- Body of a direct-drive gimbal motor, for the pan and roll axes of a camera gimbal. It also joins the motor to the frame.
- Datum: output face and shaft axis; depths run inward.
- Front bearing 6805 (25 x 37 x 7 mm), from 1.5 to 8.5 mm deep.
- Wound stator, 42 mm outside and 36 mm long, from 12.5 to 48.5 mm deep; its three wires leave through the frame tube.
- Rear cap at 55 mm: 42 mm pilot, 2.5 mm deep; four M2.5 screws on a 23.75 mm radius.
- Frame tube: 25 mm, square to the shaft at 33.5 mm depth, ending 34 mm from the axis. It must hold even with slack clamp screws.
- On roll, a 3 mm pin at 22.5 mm radius enters by 2.5 mm and must be stopped just past 40° each way.
- Moment at the output: about 20 N m.
- 20 a year, outdoors.

The air gap between stator and rotor depends on the bearing and stator seats sharing an axis. I mill both in one set-up, from the rear, in a block of 6061. The bearing rests on a 1.5 mm lip. The stator is bonded in a 42 mm bore with 5.5 mm of wall, which carries its heat away.

The frame socket is part of the same piece, so no joint lies between motor and tube. Its bore is 25.05 mm and 40 mm deep. Slits on both sides close on four M3 screws. A 3.2 mm hole takes a bolt through socket and tube, in case the clamp works loose, with flats 29 mm apart for head and nut. A slot beside the stator and a 7 mm hole lead the wires into the tube.

The stop is an arc slot in the output face, 4 mm wide and 3 mm deep, with about 2 mm of metal on either side. It halts the pin about 43° from the middle. The pan motor has no pin and turns freely, so one housing serves both axes.

CAD program (CadQuery, mm):

```python
"""Long housing."""

import math
import cadquery as cq

PITCH = {2.5: 0.45}
CLEAR = {3: 3.4}
COUNTERBORE = 6
LEAD_IN = 0.4
TUBE_SEAT = 25.05
SLEEVE_R, EAR_TIP, EAR_HALF, PINCH_AT, PINCH_SEAT, SLIT = 15, 22, 5, 17.5, 4.5, 1
SOCKET_DEPTH = 40
CROSS_BOLT_AT, CROSS_BOLT_HOLE, BOLT_FLATS = 20, 3.2, 29  # a bolt through each tube's end holds it if its clamp comes slack
ROLL_RANGE = (-40, 40)
DRIVE_D, TAIL_FROM, TAIL_TO, TAIL_PINCH, TAIL_SLIT = 53, 30, 74, (50, 67), 32
STATOR_D = 42
COIL_ROOM, WIRE_HOLE, WIRE_SLOT, WIRE_SLOT_X = 40, 7, (14, 8, 3.5), 19
BEARING_OUTER, BEARING_WIDTH, LIP_HOLE = 37, 7, 33.5
HEIGHT, MIDDLE, STATOR_Z, STOP_R = 55, 33.5, 12.5, 22.5
RING_PLAY = 0.02
LIP = 1.5
STOP_SLOT = 4
STOP_SLOT_DEEP = 3
STOP_OVER = 2
CAP_SCREW_R = 23.75
TUBE_START = TAIL_TO - SOCKET_DEPTH


def polar(r, angle):
    return r * math.cos(math.radians(angle)), r * math.sin(math.radians(angle))


def tangent(r, point, side):
    """Where a line from the point touches the circle of radius r about the origin."""
    return polar(r, math.degrees(math.atan2(point[1], point[0]) + side * math.acos(r / math.hypot(*point))))


def seat(at, along, d, depth):
    """A fitted bore with a lead-in at its mouth."""
    bore = cq.Solid.makeCylinder(d / 2, depth, cq.Vector(*at), cq.Vector(*along))
    lead_in = cq.Solid.makeCone(d / 2 + LEAD_IN, d / 2, LEAD_IN, cq.Vector(*at), cq.Vector(*along))
    return cq.Workplane(obj=bore).union(cq.Workplane(obj=lead_in))


def socket():
    """A sleeve with two ears, and flats for the cross bolt's head and nut."""
    x, y = tangent(SLEEVE_R, (EAR_TIP, EAR_HALF), 1)
    length = TAIL_TO - TAIL_FROM
    plane = cq.Workplane("YZ", origin=(TAIL_FROM, 0, MIDDLE))
    flats = plane.rect(2 * EAR_TIP, BOLT_FLATS).extrude(length)
    return (
        cq.Workplane("YZ", origin=(TAIL_FROM, 0, MIDDLE))
        .moveTo(EAR_TIP, -EAR_HALF)
        .lineTo(EAR_TIP, EAR_HALF)
        .lineTo(x, y)
        .threePointArc((0, SLEEVE_R), (-x, y))
        .lineTo(-EAR_TIP, EAR_HALF)
        .lineTo(-EAR_TIP, -EAR_HALF)
        .lineTo(-x, -y)
        .threePointArc((0, -SLEEVE_R), (x, -y))
        .close()
        .extrude(length)
        .intersect(flats)
    )


def pinch(points):
    """The holes of the pinch screws, from their places in the slit: counterbore, clearance, and thread beyond the slit."""
    counterbore = (
        cq.Workplane("XY", origin=(0, 0, MIDDLE + PINCH_SEAT))
        .pushPoints(points).circle(COUNTERBORE / 2).extrude(SLEEVE_R)
    )
    clearance = cq.Workplane("XY", origin=(0, 0, MIDDLE)).pushPoints(points).circle(CLEAR[3] / 2).extrude(PINCH_SEAT)
    thread = cq.Workplane("XY", origin=(0, 0, MIDDLE)).pushPoints(points).circle(3 / 2).extrude(-SLEEVE_R)
    return counterbore, clearance, thread


def stop_slot():
    """The arc that the hub's pin runs in."""
    arc = ROLL_RANGE[1] - ROLL_RANGE[0] + 2 * STOP_OVER
    start, end = 90 - arc / 2, 90 + arc / 2
    inner, outer = STOP_R - STOP_SLOT / 2, STOP_R + STOP_SLOT / 2
    return (
        cq.Workplane("XY")
        .moveTo(*polar(inner, start))
        .threePointArc((0, inner), polar(inner, end))
        .tangentArcPoint(polar(outer, end), relative=False)
        .threePointArc((0, outer), polar(outer, start))
        .tangentArcPoint(polar(inner, start), relative=False)
        .close()
        .extrude(STOP_SLOT_DEEP)
    )


r, knee = DRIVE_D / 2, (TAIL_FROM, EAR_TIP)
touch = tangent(r, knee, 1)
p = (
    cq.Workplane("XY")
    .moveTo(touch[0], -touch[1])
    .lineTo(knee[0], -knee[1])
    .lineTo(*knee)
    .lineTo(*touch)
    .threePointArc((-r, 0), (touch[0], -touch[1]))
    .close()
    .extrude(HEIGHT)
    .union(socket())
)

bearing_top = LIP + BEARING_WIDTH
p = (
    p.cut(cq.Workplane("XY").circle(LIP_HOLE / 2).extrude(HEIGHT))
    .cut(seat((0, 0, bearing_top), (0, 0, -1), BEARING_OUTER + RING_PLAY, BEARING_WIDTH))
    .cut(cq.Workplane("XY", origin=(0, 0, bearing_top)).circle(COIL_ROOM / 2).extrude(HEIGHT))
    .cut(seat((0, 0, HEIGHT), (0, 0, -1), STATOR_D, HEIGHT - STATOR_Z))
    .cut(stop_slot())
)

# way for the phase wires
wire_slot = (
    cq.Workplane("XY", origin=(WIRE_SLOT_X, 0, MIDDLE - WIRE_SLOT[1] / 2))
    .rect(*WIRE_SLOT[:2])
    .extrude(HEIGHT)
    .edges("|Z")
    .fillet(WIRE_SLOT[2])
)
p = p.cut(wire_slot)

p = (
    p.cut(seat((TAIL_TO, 0, MIDDLE), (-1, 0, 0), TUBE_SEAT, SOCKET_DEPTH))
    .cut(cq.Workplane("YZ", origin=(TUBE_START, 0, MIDDLE)).circle(WIRE_HOLE / 2).extrude(-12))
    .cut(
        cq.Workplane("XY", origin=(TUBE_START + CROSS_BOLT_AT, 0, MIDDLE))
        .circle(CROSS_BOLT_HOLE / 2)
        .extrude(SLEEVE_R, both=True)
    )
    .cut(cq.Workplane("XY", origin=(TAIL_TO - TAIL_SLIT / 2, 0, MIDDLE)).box(TAIL_SLIT, 2 * EAR_TIP, SLIT))
)
for tool in pinch([(x, side * PINCH_AT) for x in TAIL_PINCH for side in (-1, 1)]):
    p = p.cut(tool)

# blind threads, drilled three pitches deeper
cap_screws = [polar(CAP_SCREW_R, 45 + 90 * k) for k in range(4)]
for d, depth in ((2.5, 7), (round(2.5 - PITCH[2.5], 2), 7 + 3 * PITCH[2.5])):
    p = p.cut(cq.Workplane("XY", origin=(0, 0, HEIGHT)).pushPoints(cap_screws).circle(d / 2).extrude(-depth))

result = p
```
